A rotary vane pump blows its exhaust out through a port on top of its oil case. I need the short pipe that stands in this port and carries the cap. Customers who fit a mist filter unscrew pipe and cap together and use the same port.

Heights count from the port's flat face. A plain mouth, 33.3 mm wide, goes down 2.4 mm; below it a G1 thread runs to 14 mm. An O-ring, 30 mm inside with 1.5 mm cord, has to seal in the mouth. A baffle lies 21.5 mm down, and the gas must still get in above it.

The cap is of PA6-GF30 and stays on the pipe for good. Its six ribs, which start 13.6 mm from the axis, stand on the pipe's end at +18 mm. They also centre on its outside, from 34.7 mm wide at +13 mm to 34.6 mm at the top.

Expect 2.3 L/s of warm gas with oil mist, and tightening by hand. Yearly need: 3,000.

Gas, oil mist and a light cap load this pipe very little, so at 3,000 a year it can be moulded. I take PA6-GF30, the cap's own material, so that the two can be welded.

The 35 mm body is wider than the port's 33.3 mm mouth, so that it can stop on its face. Just below lies a groove, 31 mm across and 2.3 mm long. It leaves the O-ring (33.3 − 31) ÷ 2 = 1.15 mm, which squeezes its 1.5 mm cord by 23%. The groove has to end within the 2.4 mm mouth, as the port's first thread is only about 30.3 mm wide inside: at 2.5 mm long, its 31 mm core would meet that thread 0.1 mm before the body is down. At 2.3 mm it stays 0.1 mm clear. The G1 thread follows, 9.7 mm long, or four turns. The pipe ends 12 mm down, 9.5 mm above the baffle, so gas can turn into it.

The bore narrows from 26 to 25.4 mm, as its core needs draft. At 2.3 L/s the gas moves at 2.3 × 10⁶ ÷ 507 = 4,500 mm/s, or 4.5 m/s. At the top this leaves a wall of 4.5 mm, on which the cap's ribs find their seat. The outside has 1° of draft and four small ribs along it. They stand 1 mm proud up to the pipe's end, where the cap's six ribs would strike them, so the cap is turned before welding until each of the four lies 15° from the nearest of the six. That is 4.5 mm between their middles, for ribs 2 mm wide.

CAD program (build123d, mm):

```python
"""Exhaust pipe. The G1 thread lies below z = 0. An O-ring in its relief seals in the mouth of the port."""

from build123d import *

G1 = (33.25, 2.309)
PIPE_D, PIPE_H, PIPE_BORE, PIPE_SHANK = 35, 18, 26, 12
PIPE_GROOVE = (31, 2.3)  # it ends 0.1 above the port's first thread
BELOW = (Align.CENTER, Align.CENTER, Align.MAX)


def pipe_room():
    with BuildPart() as room:
        with BuildSketch(Plane.XY.offset(-PIPE_SHANK)):
            Circle(PIPE_BORE / 2)
        extrude(amount=PIPE_H + PIPE_SHANK, taper=0.6)
    return room.part


with BuildPart() as pipe:
    Cylinder(PIPE_GROOVE[0] / 2, PIPE_GROOVE[1], align=BELOW)
    with Locations((0, 0, -PIPE_GROOVE[1])):
        Cylinder(G1[0] / 2, PIPE_SHANK - PIPE_GROOVE[1], align=BELOW)
    with BuildSketch():
        Circle(PIPE_D / 2)
        with PolarLocations(PIPE_D / 2, 4, start_angle=45):
            Circle(1)
    extrude(amount=PIPE_H, taper=1)
    add(pipe_room(), mode=Mode.SUBTRACT)

result = pipe.part
```
